- Closes the open side of a robot arm's elbow, where cables cross behind a motor.
- Datum: elbow axis y, with y = 0 in the arm's mid-plane and x along the forearm.
- The housing ends in a flat rim at y = 40. Its rounded outline there spans about x −65 to 80 and z −49 to 70, and the cover has to carry that surface on.
- Four M3 threads, 7 mm deep, in the rim at (x, z) = (−55, 4), (0, 57), (62, 58), (30, −39).
- Cables inside reach y = 58.
- The forearm turns in front of the elbow from x = 81.5.
- Handling and wiping are the only loads. Indoors, IP40, white, 120 a year.

The shape is a free-form dome that must run on from the housing without a step. For 120 a year a mould would cost more than the parts, so it is printed in PA12 powder and painted. Printing also needs no draft.

The dome reaches y = 62. With a 2.5 mm wall its inside lies at about 59.5 mm over the middle, just clear of the cables. At x = 80 a flat 2.5 mm wall closes the front and leaves 1.5 mm to the turning forearm.

Four 10 mm columns stand inside the dome over the threads. Each is counterbored to 6.5 mm from outside, down to 3 mm above the rim. The screw therefore clamps solid nylon against metal and doesn't pull on the thin dome. An M3 × 8 then has 5 mm of thread. The rim is a plain face, which is enough for IP40.

CAD program (CadQuery, mm):

```python
"""Elbow cover."""

import math
import cadquery as cq

CLEAR = {3: 3.4}
DRAFT = 1.5
COVER_WALL = 2.5


def oval(x, u0, u1, v0, v1, n, lean=0.0):
    """A full oval across X, widest at v = 0. n: 2 an ellipse, 4 nearly square. Its flanks lean in by the draft."""
    centre, half, edges = (u0 + u1) / 2, (u1 - u0) / 2, []
    for high in (v1, v0):
        points, inset = [], math.tan(math.radians(lean)) * abs(high)
        for k in range(13):
            c, s = math.cos(k * math.pi / 12), abs(math.sin(k * math.pi / 12))
            r = (abs(c) ** n + s**n) ** (-1 / n)
            points.append(cq.Vector(centre + (half - inset * s * r) * c * r, high * s * r * (0 < k < 12)))
        ways = [cq.Vector(-inset, way * high) * (math.pi / 12) for way in (1, -1)]
        edges.append(cq.Edge.makeSpline(points, tangents=ways, parameters=list(range(13)), scale=False))
    return cq.Wire.assembleEdges(edges).moved(cq.Plane.named("YZ", (x, 0, 0)).location)


ELBOW_FRONT = 80
ELBOW_SEAM = 40
ELBOW_ROWS = [(-76, -6, 14, -8, 14, 2), (-73, -19, 28, -20, 29, 2.1), (-65, -32, 41, -33, 44, 2.2), (-51, -44, 52, -44, 58, 2.5), (-31, -52, 59, -51, 69, 2.8),
              (-6, -55, 62, -54, 75, 3), (22, -56, 62, -52, 77, 3.1), (51, -57, 60, -45, 76, 3.3), (ELBOW_FRONT + 4, -57, 57, -35, 74, 3.6)]
ELBOW_THREADS = [(x, z) for x, z in ((-55, 4), (0, 57), (62, 58), (30, -39))]
ELBOW_COVER_HOLES = [(z, x) for x, z in ELBOW_THREADS]  # local coordinates on ZX


def elbow_form(wall=0.0):
    rows = []
    for k, (x, y0, y1, z0, z1, n) in enumerate(ELBOW_ROWS):
        shift = wall * max(0, 1 - k / 4)
        w = wall * min(1, 0.4 + k / 5)
        rows.append(oval(x + shift, y0 + w, y1 - w, z0 + w, z1 - w, n, DRAFT))
    return cq.Workplane(obj=cq.Solid.makeLoft(rows))


posts = (
    cq.Workplane("ZX", origin=(0, ELBOW_SEAM - 2, 0))
    .pushPoints(ELBOW_COVER_HOLES)
    .circle(10 / 2)
    .extrude(30)
)
room = (
    elbow_form(COVER_WALL)
    .intersect(
        cq.Workplane(origin=(-100, ELBOW_SEAM - 1, -100))
        .box(100 + ELBOW_FRONT - COVER_WALL, 101 - ELBOW_SEAM, 200, centered=False)
    )
    .cut(posts)
)
cover = (
    elbow_form()
    .intersect(
        cq.Workplane(origin=(-100, ELBOW_SEAM, -100))
        .box(100 + ELBOW_FRONT, 100 - ELBOW_SEAM, 200, centered=False)
    )
    .cut(room)
    .copyWorkplane(cq.Workplane("ZX", origin=(0, ELBOW_SEAM + 24, 0)))
    .pushPoints(ELBOW_COVER_HOLES)
    .cboreHole(CLEAR[3], 6.5, 21)
)

result = cover
```
